A two-wheeled dolly brings wire reels to a store's carousel. Two of these arms, one at each side, carry the reel's bar. That makes 120 arms a year.

All sizes are from the wheel axle, forward and up. The axle is a 20 mm bar and the floor is 100 mm below it. A 50 mm square cross tube joins the two arms, centred 45 mm forward and 5 mm up; arms, tube and axle become one rigid unit. The reel's bar is 22 mm in diameter and lies 440 mm forward and 120 mm up.

The reel weighs up to 80 kg, and jolts double that. Parked, the dolly must stand by itself with the reel on. To move it, the clerk tips it back by about 30 degrees, and the bar must not roll out.

Each arm is a cantilever with 785 N at its far end, jolts included. It is cut from 8 mm S235 plate, about 80 mm deep just in front of the cross tube. There the stress is 785 x 370 / 8,660 = 34 MPa. One flat profile gives notch, foot and axle hole in a single laser cut; an arm in tube would need these welded on.

The bar lies in a 23 mm notch that opens upward and forward at 60 degrees. Tipped back by 30 degrees, its mouth points straight up, so the bar stays in.

At 30 degrees, though, the clerk can't hold an 80 kg reel. The bar is then still 321 mm in front of the axle and the handle's grip only 266 mm behind it, so the grip needs 785 x 321 / 266 = 947 N downward. The dolly must be tipped on to about 60 degrees, where 785 x 116 / 779 = 117 N is enough. The mouth then leans 30 degrees back, and the notch's rear wall, which reaches past the bar's centre, still keeps the bar in. Getting there takes more: with a foot against a wheel, the grip, 1,082 mm above the axle, must first be pulled back with 785 x 440 / 1,082 = 319 N. That is too much for one clerk as daily work, so an 80 kg reel takes two at the handle. No shape of the arm cures this, as the brief sets the bar 440 mm in front of the axle. The lead engineer has to choose: two clerks for such reels, or an axle 165 mm nearer the bar and an upright handle, where one clerk pulls 785 x 275 / 1,117 = 193 N. The present handle leans 14.5 degrees forward, and would there stand 10 mm inside the rim of a 380 mm reel; upright, it clears the rim by 20 mm. Either way the dolly must go further back than 30 degrees.

A foot reaches the floor between 455 and 478 mm forward. The bar, at 440 mm, lies between foot and wheels, so a loaded dolly stands without being held.

The axle hole is 20.3 mm, which lets the bar slide in before welding. Corners are rounded to 5 mm, as the arms pass at ankle height. The two at the notch's mouth are rounded to 2 mm, after the notch is cut; left sharp, the rear one would be a point of 46 degrees. A radius of 5 mm doesn't fit there, as the rear wall runs only 10 mm past the bar's centre; 2 mm leaves 5 mm of that straight.

The model, in CadQuery:

```python
"""Dolly arm."""

import cadquery as cq

REEL_BAR_D = 22
DOLLY_WHEEL_D = 200
DOLLY_ARM_T = 8
DOLLY_AXLE_D = 20
DOLLY_SEAT, DOLLY_SEAT_ANGLE = (440, 120), 60  # a notch that keeps a reel bar as the dolly is tipped back

floor = -DOLLY_WHEEL_D / 2
outline = [(-30, -40), (30, -46), (410, 64), (455, floor), (478, floor), (487, -43), (531, -59), (493, 136), (471, 143), (-30, 22)]
notch = (
    cq.Workplane("XY", origin=(*DOLLY_SEAT, 0))
    .transformed(rotate=(0, 0, DOLLY_SEAT_ANGLE))
    .center(25, 0)
    .slot2D(50 + REEL_BAR_D + 1, REEL_BAR_D + 1)
    .extrude(DOLLY_ARM_T)
)
arm = (
    cq.Workplane("XY")
    .polyline(outline)
    .close()
    .extrude(DOLLY_ARM_T)
    .edges("|Z")
    .fillet(5)
    .cut(notch)
)
mouth = cq.Vector(450, 138, DOLLY_ARM_T / 2)
arm = (
    arm.edges("|Z")
    .sort(lambda e: (e.Center() - mouth).Length)[:2]  # the two corners of the notch's mouth
    .fillet(2)
)
arm = arm.faces("<Z").workplane(origin=(0, 0, 0)).hole(DOLLY_AXLE_D + 0.3)

result = arm
```
